The shoe carries a friction pad in a belt tensioner's damper. A spring coil presses it outward, and the arm drags it round inside a drum. Datum: pivot axis z, engine side up; the shoe is centred at -90 degrees.

- Coil: 6 mm wire, outer radius 28.5, centred at z = 0.2. It pushes outward with up to 1,550 N.
- The next coil, 6.5 mm higher, grows 0.75 mm in radius and must stay free.
- Pad: back at radius 31.5, 42 mm wide, z = -4.4 to 4.8. It has two dovetail keys, 20 degrees to each side, 1.1 mm deep and 5 mm wide at the tip, and enters from above.
- Arm: floor at z = -6; two parallel drive faces, 42.3 mm apart.
- The shoe must move outward freely as the pad wears, and must not ride up off the floor.
- -40 to 120 °C; 200,000 a year.

Between coil and pad there are 3 mm, filled by a curved block of PA6-GF30. It is mostly in compression, which glass-filled nylon takes well, and the dovetail slots come straight from the mould.

The ends are parallel, 42 mm apart, not radial. With 0.15 mm of play at each side they slide outward between the drive faces, and the arm can't wedge the shoe into the drum.

The inner face touches the end coil only. Above z = 2.4 it steps back by 0.8 mm, just more than the next coil grows. A small foot, 20 degrees wide, reaches in under the end coil, so the wire holds the shoe down on the arm's floor. Behind the key slots 1.9 mm of wall remain at the end coil, and 1.1 mm above the step.

All features draw upward from the sole, where the mould parts.

CAD program (CadQuery, mm):

```python
"""Damping shoe."""

from math import cos, radians, sin, tan
import cadquery as cq

PLASTIC_DRAFT = 0.5
DRUM_R = 33.5
CEILING_Z = 28
FLOOR_Z = -6
WIRE = 6
WIRE_CORNER = 0.8
COIL_R = 25.5
COILS = 4
PITCH = 6.5
COIL_Z = CEILING_Z - 0.4 - WIRE / 2 - COILS * PITCH  # centre of the wire at the arm's end, at angle 0
COIL_OUTER = COIL_R + WIRE / 2
SHOE_ANGLE, SHOE_WIDTH, SHOE_R, SHOE_RELIEF = -90, 42, 31.5, 0.8
LINING_HEIGHT, KEY_ANGLES, KEY_WIDTH, KEY_DEPTH = 9.2, (-20, 20), 5, 1.1
PRESS_Z = COIL_Z - PITCH * SHOE_ANGLE / 360
SHOE_TOP = PRESS_Z + LINING_HEIGHT / 2


def lean(height, angle):
    return height * tan(radians(angle))


def turned(points):
    """Solid of revolution about the upright axis, from (radius, height)."""
    return cq.Workplane("XZ").polyline(points).close().revolve(360, (0, 0, 0), (0, 1, 0))


def sector(inner, outer, start, end, height):
    """Part of a ring on the floor, drawn up with draft on all sides."""
    slope = lean(height, PLASTIC_DRAFT)
    ring = turned([
        (inner, FLOOR_Z),
        (outer, FLOOR_Z),
        (outer - slope, FLOOR_Z + height),
        (inner + slope, FLOOR_Z + height),
    ])
    corners = [(DRUM_R * cos(radians(a)), DRUM_R * sin(radians(a))) for a in (start, end)]
    wedge = (
        cq.Workplane("XY", origin=(0, 0, FLOOR_Z))
        .polyline([(0, 0), *corners])
        .close()
        .extrude(height, taper=PLASTIC_DRAFT)
    )
    return ring.intersect(wedge)


def wire_z(turn):
    """Height of the spring wire's centre, so many degrees from the arm's end."""
    return COIL_Z + PITCH * turn / 360


def shoe_outline(inner, outer, width):
    """An arc with parallel ends, so that the drive lugs don't wedge it into the drum."""
    return (
        cq.Sketch()
        .circle(outer)
        .circle(inner, mode="s")
        .push([(0, -DRUM_R)])
        .rect(width, 2 * DRUM_R, mode="i")
        .reset()
    )


def make_friction_pad(width=SHOE_WIDTH):
    """It tapers downward, and wedges into the shoe with its dovetail keys."""
    root, neck, tip = SHOE_R - KEY_DEPTH, KEY_WIDTH / 2 - 1, KEY_WIDTH / 2
    key = [(root, -tip), (SHOE_R + 0.5, -neck), (SHOE_R + 0.5, neck), (root, tip), (root, -tip)]
    outline = (
        shoe_outline(SHOE_R, DRUM_R, width)
        .push([cq.Location((0, 0, 0), (0, 0, 1), SHOE_ANGLE + angle) for angle in KEY_ANGLES])
        .polygon(key)
        .reset()
        .clean()
        .vertices()
        .fillet(0.3)
        .reset()
    )
    return (
        cq.Workplane("XY", origin=(0, 0, SHOE_TOP))
        .placeSketch(outline)
        .extrude(-LINING_HEIGHT, taper=PLASTIC_DRAFT)
    )


inside, relief_z = COIL_OUTER - lean(PRESS_Z - FLOOR_Z, PLASTIC_DRAFT), PRESS_Z + WIRE / 2 - WIRE_CORNER
outline = shoe_outline(inside, SHOE_R + 0.3, SHOE_WIDTH).vertices().fillet(0.6).reset()
shoe = (
    cq.Workplane("XY", origin=(0, 0, FLOOR_Z))
    .placeSketch(outline)
    .extrude(SHOE_TOP - FLOOR_Z, taper=PLASTIC_DRAFT)
)

# it stands clear of the second coil
relief = turned([
    (0, relief_z),
    (COIL_OUTER - 0.1, relief_z),
    (COIL_OUTER + SHOE_RELIEF - 0.05, relief_z + 1),
    (COIL_OUTER + SHOE_RELIEF, SHOE_TOP),
    (0, SHOE_TOP),
])

# this foot lies under the coil and keeps the shoe on the arm's floor
foot = sector(
    COIL_R - WIRE / 2,
    SHOE_R - 1,
    SHOE_ANGLE - 10,
    SHOE_ANGLE + 10,
    wire_z(-SHOE_ANGLE - 10) - WIRE / 2 - FLOOR_Z,
)

result = shoe.cut(relief).union(foot).cut(make_friction_pad(SHOE_WIDTH + 4))
```
